Technicians drain a laboratory bath through a valve on the back of its cabinet. This part joins the tank's outlet to that valve. Datum: the valve's level axis, where it crosses the outer face of the rear panel.

- Tank outlet: upright, 9.6 mm bore, axis 63.3 mm in front of the datum. Its open end is 30 mm above the valve axis and takes 8 mm of the part.
- Valve shank: 9.5 mm bore, open end 24 mm in front of the datum, seat at 12 mm.
- A union nut with a ferrule grips the part at the shank. Tightened, it reaches to 30 mm, and it must slide back 8 mm to free the shank.
- The valve's own bore is 7 mm. The part must not be narrower.
- Always full of bath liquid: water, glycol or silicone oil, -30 to 200 °C, 0.33 m of head.
- Pulls on the drain hose are held by the rear panel.
- 2,000 a year.

Two ends at right angles, one level and one upright, call for a single bend. The part is annealed 304 tube, 9.5 mm outside with a 0.9 mm wall, formed on a CNC bender.

The bore is 7.7 mm, so the 7 mm valve remains the narrowest point. The wall backs up the ferrule where it bites into the tube.

The bend radius is 19 mm, twice the diameter, and it leaves two useful straights. The level one is 32.3 mm long. The seat and the tightened nut take 18 mm of it, and the other 14.3 mm let the nut slide back its 8 mm.

The upright straight is 19 mm. Its top 8 mm enter the tank's outlet with 0.05 mm of gap all round for silver braze, and 11 mm stay clear between that joint and the bend.

The part in build123d (millimetres):

```python
"""Drain tube."""

from build123d import *

CASE_X = 213.3
FLUID_TUBE = (9.5, 0.9, 19)
SOCKET = 8
LEG_Z = 185
DRAIN = Vector(-150, 48)
STUB_Z = LEG_Z
DRAIN_Z = 155
COCK_SEAT = 12
DRAIN_AT = Vector(-CASE_X, DRAIN.Y, DRAIN_Z)


def route(points, radius):
    with BuildLine() as line:
        FilletPolyline(*points, radius=radius)
    return line.wire()


def pipe(path, d, wall=None):
    with BuildPart() as p:
        with BuildSketch(Plane(path @ 0, z_dir=path % 0)):
            Circle(d / 2)
            if wall:
                Circle(d / 2 - wall, mode=Mode.SUBTRACT)
        sweep(path=path)
    return p.part


DRAIN_PATH = [(COCK_SEAT, 0, 0), (DRAIN.X - DRAIN_AT.X, 0, 0), (DRAIN.X - DRAIN_AT.X, 0, STUB_Z + SOCKET - DRAIN_Z)]
points = DRAIN_PATH
stock = FLUID_TUBE

result = pipe(route(points, stock[2]), *stock[:2])
```
